Dust and dripping water must stay out of a motor's encoder chamber at the joint between its housing and its lid. The joint is opened for service and reaches about 113 °C.

Positions are from the shaft's axis:
- The housing's land is 2.3 wide, just inside a recess with corners at (33.9, 44.2), (33.9, 17), (41.7, 17), (41.7, −15) and (19.8, −35.4), mirrored in x and rounded by 4.6, 2, 4.6, 4.6 and 11.
- Four screw bosses, 8.4 across, stand level with the land at (±29, 26) and (±25, −24.5).
- On each boss lands a round metal stop of the lid, 5.2 across. The stops hold the lid 1.15 off the land.
- Quantity: 12,000 a year.

Since the stops fix the gap at 1.15 mm, the sheet's thickness sets the squeeze. At 1.5 mm it is pressed by 0.35 mm, or 23 %. Silicone stands 113 °C with a good margin and recovers when the lid is opened.

A flat ring of constant thickness needs no mould, so it is cut from sheet on a steel-rule die. The outer edge lies 0.45 mm inside the recess's outline, which lets it drop in. The strip is 3.4 mm wide, of which about 2 mm bears on the land.

At each screw the strip widens into an eye 9.8 mm across, trimmed where it meets the outer edge. The eye has a 5.5 mm hole, which clears the 5.2 mm stop so that no rubber is trapped under the metal contact. Once the lid is on, its stops also hold the ring in place by the four eyes.

CAD program (build123d, mm):

```python
"""Cover gasket."""

from math import hypot
from build123d import *

REBATE = [(33.9, 44.2, 4.6), (33.9, 17, 2), (41.7, 17, 4.6), (41.7, -15, 4.6), (19.8, -35.4, 11)]
GASKET_T = 1.5
GASKET_W = 3.4
STOP_D, COVER_BOSS_D = 5.2, 8.4  # the cover lands on four stops, which set the gasket's squeeze at 23 %
COVER_SCREWS = [(side * x, y) for x, y in ((29, 26), (25, -24.5)) for side in (1, -1)]


def both_sides(half):
    """The whole outline of which half is the right side, from the top down."""
    return [*half, *[(-p[0], *p[1:]) for p in reversed(half)]]


def inset(corners, by):
    """A clockwise outline of (x, y, radius), moved inward."""
    moved = []
    for before, here, after in zip(corners[-1:] + corners, corners, corners[1:] + corners[:1]):
        a, b = ((Vector(q[:2]) - Vector(p[:2])).normalized() for p, q in ((before, here), (here, after)))
        step = Vector(a.Y + b.Y, -a.X - b.X) * (by / (1 + a.dot(b)))
        moved.append((here[0] + step.X, here[1] + step.Y, here[2] + (by if a.cross(b).Z > 0 else -by)))
    return moved


def profile(corners, plane=Plane.XY):
    """A sketch through corners (x, y) or (x, y, radius)."""
    face = Face(Wire.make_polygon([p[:2] for p in corners]))
    for p in corners:
        if len(p) > 2 and p[2]:
            face = face.fillet_2d(p[2], [min(face.vertices(), key=lambda v: hypot(v.X - p[0], v.Y - p[1]))])
    return plane * (face if face.normal_at().Z > 0 else -face)


edge = inset(both_sides(REBATE), 0.45)
with BuildPart() as gasket:
    with BuildSketch():
        add(profile(edge))
        add(profile(inset(edge, GASKET_W)), mode=Mode.SUBTRACT)
        with Locations(*COVER_SCREWS):
            Circle(COVER_BOSS_D / 2 + 0.7)
        add(profile(edge), mode=Mode.INTERSECT)
        with Locations(*COVER_SCREWS):
            Circle(STOP_D / 2 + 0.15, mode=Mode.SUBTRACT)
    extrude(amount=GASKET_T)

result = gasket.part
```
